Job: guide a sliding pull handle where it leaves its fixed tube, and end its travel. All sizes in mm, from the fixed tube's front end and its axis.

The fixed tube is a flat oval, 90 x 36 outside and 86 x 32 inside. The handle's tube, 82 x 28, slides through it. A 12 wide track is sunk in the top of the handle's tube, with its floor 8 above the axis. A screw head in the track, 9.1 across, stands 444.5 behind the fixed tube's end when the handle is stowed; it must be stopped after 400 of travel, at a hand pull of about 100 N. A separate lock takes the towing pull.

Stowed, the handle's grip comes to rest against this part. Towing presses the sliding tube upward on it with up to 950 N. A 4.8 tapping screw from above, 11 behind the end, will hold it. Expect mud and no grease. 50,000 a year.

Sliding on aluminium without grease suits acetal, injection moulded. One piece does three jobs: bush, end stop and buffer for the grip.

The bush reaches 22 mm into the fixed tube. Its bore has 0.3 mm of play a side at the inner end and widens forward for draft; the outside tapers to match, so the wall stays an even 1.4 mm. The upper flats, less the track, offer about 42 x 22 mm, so 950 N gives 1 MPa on average; the inner edge, where the bore is tightest, sees more.

A 3 mm flange covers the tube's end, and the grip stops on it.

On top, a rib hangs into the track, 3.8 mm wide at its root, and runs back to 40 mm behind the tube's end. There it meets the screw head: 444.5 − 400 − 4.5 = 40. It clears the track's floor by 0.5 mm. A 9 mm boss at its front end takes the holding screw in a 3.9 mm hole.

CAD program (CadQuery, mm):

```python
"""Front glide. A bush in the outer tube's mouth. Its rib lies in the inner tube's track, and stops the screw there.
The outer tube's front end is at y = -246, and +y runs back into the tube; its axis is at x = z = 0, z up."""

import cadquery as cq

WALL = 3
TUBE_W = 90
TUBE_H = 36
TUBE_WALL = 2
TUBE_GAP = 2
GLIDE_PLAY = 0.3
OUTER_Y = (-246, 274)
TRACK_Z = 8
INNER_W, INNER_H = TUBE_W - 2 * (TUBE_WALL + TUBE_GAP), TUBE_H - 2 * (TUBE_WALL + TUBE_GAP)
GLIDE_Y = OUTER_Y[0] + 11
GLIDE_L = 22
GLIDE_STOP = OUTER_Y[0] + 40
TAP_CORE = 3.9

y, top = OUTER_Y[0], TUBE_H / 2 - TUBE_WALL

# Collar against the tube's end, and the drafted sleeve inside the tube
collar = cq.Workplane("XZ", origin=(0, y, 0)).slot2D(TUBE_W, TUBE_H).extrude(WALL)
sleeve = (
    cq.Workplane("ZX", origin=(0, y, 0))
    .slot2D(TUBE_W - 2 * TUBE_WALL, 2 * top, 90)
    .extrude(GLIDE_L, taper=0.7)
)

# Bore for the inner tube, widening toward the mouth
bore = (
    cq.Workplane("XZ", origin=(0, y + GLIDE_L, 0))
    .slot2D(INNER_W + 2 * GLIDE_PLAY, INNER_H + 2 * GLIDE_PLAY)
    .extrude(GLIDE_L + WALL, taper=-0.7)
)

# Rib in the track, 0.3 slimmer all round at its far end
rib_w = 2 * 1.9
rib_low, rib_high = TRACK_Z + 0.5, top - 0.2
rib_h = rib_high - rib_low
rib = (
    cq.Workplane("XZ", origin=(0, GLIDE_STOP, (rib_low + rib_high) / 2))
    .rect(rib_w - 2 * 0.3, rib_h - 2 * 0.3)
    .workplane(offset=GLIDE_STOP - GLIDE_Y)
    .rect(rib_w, rib_h)
    .loft(ruled=True)
)

# Screw boss and its tapping hole
boss = (
    cq.Workplane("XY", origin=(0, GLIDE_Y, rib_low))
    .circle(9 / 2)
    .extrude(top - 0.5 - rib_low)
)
tap = cq.Workplane("XY", origin=(0, GLIDE_Y, 0)).circle(TAP_CORE / 2).extrude(top)

result = collar.union(sleeve).cut(bore).union(rib).union(boss).cut(tap)
```
